Operators turn a saw's blade guard by a small steel lever on its rim. The bare end is hard on the fingers and gets slippery, so it needs a grip.

- The lever is a flat bar, 18 x 4 mm. It stands 13 mm out from the guard's rim.
- Near its end it has two pairs of barbs, which stand out 0.8 mm on each narrow side.
- The guard is held by friction of about 9 Nm, and the grip is about 197 mm from the centre it turns about, so expect 46 N from gloved fingers.
- It is pushed on by hand at assembly and must stay on without glue.
- Water, grit, sun and frost.
- Must not rub on the rim.
- 2,000 a year.

Something soft that stretches over the barbs and closes behind them needs no glue or screw. EPDM rubber does that, and it stands sun, frost and water. A simple compression mould makes it.

The pocket is 17.6 x 3.7 mm for a bar of 18 x 4 mm, so the rubber grips on all four sides even between the barbs. It is 12 mm deep, which leaves 1 mm between the grip and the guard's rim.

Outside, the block is 28 x 12 mm and 16 mm high. That puts about 4 mm of rubber beside the barbs, on the flat faces and over the bar's end. The narrow sides take the 46 N from the fingers. Corners are rounded to 4.3 mm and the top edge to 3.5 mm, and the sides have 1 degree of draft to leave the mould.

The part in CadQuery (millimetres):

```python
"""Guard grip. z = 0 is its open end, 1 mm out from the guard's rim, and z points outward along the lever."""

from math import radians, tan
import cadquery as cq

GUARD_R = 188
GUARD_LEVER = (110, 201, 18, 4)


def outline(length, width, radius):
    return cq.Sketch().rect(length, width).vertices().fillet(radius)


_, end, width, thickness = GUARD_LEVER
height, draft, edge = 16, 1, 3.5
inset = height * tan(radians(draft))
corner = edge + 0.8

grip = (
    cq.Workplane("XY")
    .placeSketch(
        outline(28, 12, corner),
        outline(28 - 2 * inset, 12 - 2 * inset, corner).moved(cq.Location(cq.Vector(0, 0, height))),
    )
    .loft(ruled=True)
    .faces(">Z")
    .edges()
    .fillet(edge)
)
slot = cq.Workplane("XY").box(
    width - 0.4, thickness - 0.3, end - GUARD_R - 1, centered=(True, True, False)
)

result = grip.cut(slot)
```
